One shaft design serves the pan and the roll axis of a camera head. It carries the motor's magnets and the load. z runs from the output end toward the encoder.

- Front bearing: 35 mm bore, z = -28 to -21. Rear bearing: 25 mm bore, z = 17.5 to 24.5; it also locates the shaft endwise.
- Magnet rotor: 40 mm bore, z = -20.5 to -6.5. Peak torque is 2.1 N m.
- The driven part seats at z = -29. It has a 16 mm pilot bore and four 4.5 mm holes at radius 13.
- Encoder ring magnet: 15 mm outside, 10 inside, z = 30 to 35.
- On the axis passes either a bundle of 3, 2.4 and 1.4 mm leads, in a 10 mm bush at the output end, or a slip ring. Its rotor, fixed in the shaft, is 6.96 mm across from z = 14 to 22; its body, 6.5 mm across, goes on from there out past the encoder end and turns against the shaft.
- A landing puts 1.1 kN on the rear bearing.
- 80 a year.

All the neighbours are round and on one axis, so the shaft is a stepped turning. I choose 7075 for the output threads.

The steps let parts go on from the front: the magnet rotor slides over 39.97 mm to a 43 mm collar, then the front bearing follows to its shoulder. At the rear the shaft drops from 28 to 25 mm, and a snap-ring groove behind that bearing locks it endwise. Both bearing seats have 0.01 mm of interference.

The bore is 10 mm from the output end to z = 14 and 7 mm beyond. The narrow part holds the slip ring's rotor and clears its turning body by 0.25 mm all round, or passes the leads, and still leaves wall under the 9.95 mm nose for the encoder magnet.

Strength is ample. Just behind the collar, 1.1 kN at 25 mm bends the 28 mm section with 28 N m, or 13 MPa. Four M4 threads, 11.2 mm deep, take the driven part.

The model, in FreeCAD:

```python
"""Drive shaft."""

import math
import FreeCAD as App
import Part
from FreeCAD import Vector

PITCH = {2.5: 0.45, 3: 0.5, 4: 0.7, 6: 1.0, 7: 0.75, 8: 1.0}
BOND = 0.03  # play of a bonded or piloted round seat
BEARING_6807 = (35, 47, 7)
BEARING_6805 = (25, 37, 7)
SNAP_RING, RING_PLAY = {12: (11.4, 1.3, 1), 25: (24.2, 1.5, 1.2), 37: (38, 2.3, 1.5)}, 0.1  # SW 12, SW 25 and SB 37: groove, width, thickness
TIGHT = 0.01  # interference of a bearing's seat
OUTPUT_PILOT_D = 16
OUTPUT_HOLES = [(13 * math.cos(math.radians(a)), 13 * math.sin(math.radians(a))) for a in (45, 135, 225, 315)]
STATOR_70 = dict(outer=70, gap=51, bore=40, stack=10, head=5, rim=2)
DRUM_L = 28
SHAFT_THREAD = 11.2
STACK_Z = -18.5
TOWER_H = 28
FRONT_BEARING_Z, REAR_BEARING_Z = -DRUM_L, 17.5  # 45 apart: with 6.8 kg, roll puts 450 N a g on the 6807 (C0 4.1 kN) and 360 N on the 6805 (2.6 kN)
LIP_Z = REAR_BEARING_Z + BEARING_6805[2]
OUTPUT_Z, SHOULDER_D = FRONT_BEARING_Z - 1, 28
MAGNET = (15, 10, 5)
SHAFT_BORES = (10, 7)
BORE_STEP_Z = 14
YOKE_T = 30
UP = Vector(0, 0, 1)


def drilled(at, along, d, depth, point=False):
    """A round hole, as the solid to cut away; with point, it ends in the drill's cone."""
    hole = Part.makeCylinder(d / 2, depth, at, along)
    if point:
        hole = hole.fuse(Part.makeCone(d / 2, 0, 0.3 * d, at + along * depth, along))
    return hole


def tapped(at, along, d, depth):
    """A blind thread, drilled three pitches deeper."""
    thread = drilled(at, along, d, depth)
    return thread.fuse(drilled(at, along, round(d - PITCH[d], 2), depth + 3 * PITCH[d], point=True))


def section(*corners):
    """Half the section of a round piece, as (diameter, z) corners."""
    points = [Vector(d / 2, 0, z) for d, z in corners]
    return Part.Face(Part.makePolygon(points + points[:1]))


def make_ring(outer, inner, height, z=0):
    """A plain ring or tube along z."""
    base = Vector(0, 0, z)
    return Part.makeCylinder(outer / 2, height, base).cut(Part.makeCylinder(inner / 2, height, base))


def ring_groove(d):
    """Diameter and width of the groove for a snap ring."""
    return SNAP_RING[d][0], SNAP_RING[d][2] + RING_PLAY


STATOR_SEAT_Z = STACK_Z + STATOR_70["stack"]


def shaft_tip(z):
    """The step and the nose for the encoder's magnet, which stands on z."""
    return [(MAGNET[0] - 1, z), (MAGNET[1] - 0.05, z), (MAGNET[1] - 0.05, z + MAGNET[2])]


ROTOR_SEAT_Z, FRONT_SHOULDER_Z = STATOR_SEAT_Z + 2, FRONT_BEARING_Z + BEARING_6807[2]
SHAFT_OUTSIDE = [(OUTPUT_PILOT_D - 1, OUTPUT_Z - 2.5), (OUTPUT_PILOT_D - BOND, OUTPUT_Z - 2), (OUTPUT_PILOT_D - BOND, OUTPUT_Z), (BEARING_6807[0] - 1, OUTPUT_Z),
                 (BEARING_6807[0] + TIGHT, OUTPUT_Z + 0.5), (BEARING_6807[0] + TIGHT, FRONT_SHOULDER_Z), (STATOR_70["bore"] - 2, FRONT_SHOULDER_Z), (STATOR_70["bore"] - BOND, FRONT_SHOULDER_Z + 1),
                 (STATOR_70["bore"] - BOND, ROTOR_SEAT_Z), (43, ROTOR_SEAT_Z), (43, ROTOR_SEAT_Z + 2), (SHOULDER_D, ROTOR_SEAT_Z + 2), (SHOULDER_D, REAR_BEARING_Z), (BEARING_6805[0] + TIGHT, REAR_BEARING_Z),
                 (BEARING_6805[0] + TIGHT, TOWER_H), (BEARING_6805[0] - 1, TOWER_H + 0.5), (MAGNET[0] - 1, TOWER_H + 0.5), *shaft_tip(YOKE_T)]

wide, tip = SHAFT_BORES
start, end = SHAFT_OUTSIDE[0][1], SHAFT_OUTSIDE[-1][1]
profile = section(*SHAFT_OUTSIDE, (tip, end), (tip, BORE_STEP_Z), (wide, BORE_STEP_Z), (wide, start))
shaft = profile.revolve(Vector(0, 0, 0), UP, 360)
shaft = shaft.cut(make_ring(SHOULDER_D, *ring_groove(BEARING_6805[0]), LIP_Z))
for x, y in OUTPUT_HOLES:
    shaft = shaft.cut(tapped(Vector(x, y, OUTPUT_Z), UP, 4, SHAFT_THREAD))

result = shaft.removeSplitter()
Part.show(result)
```
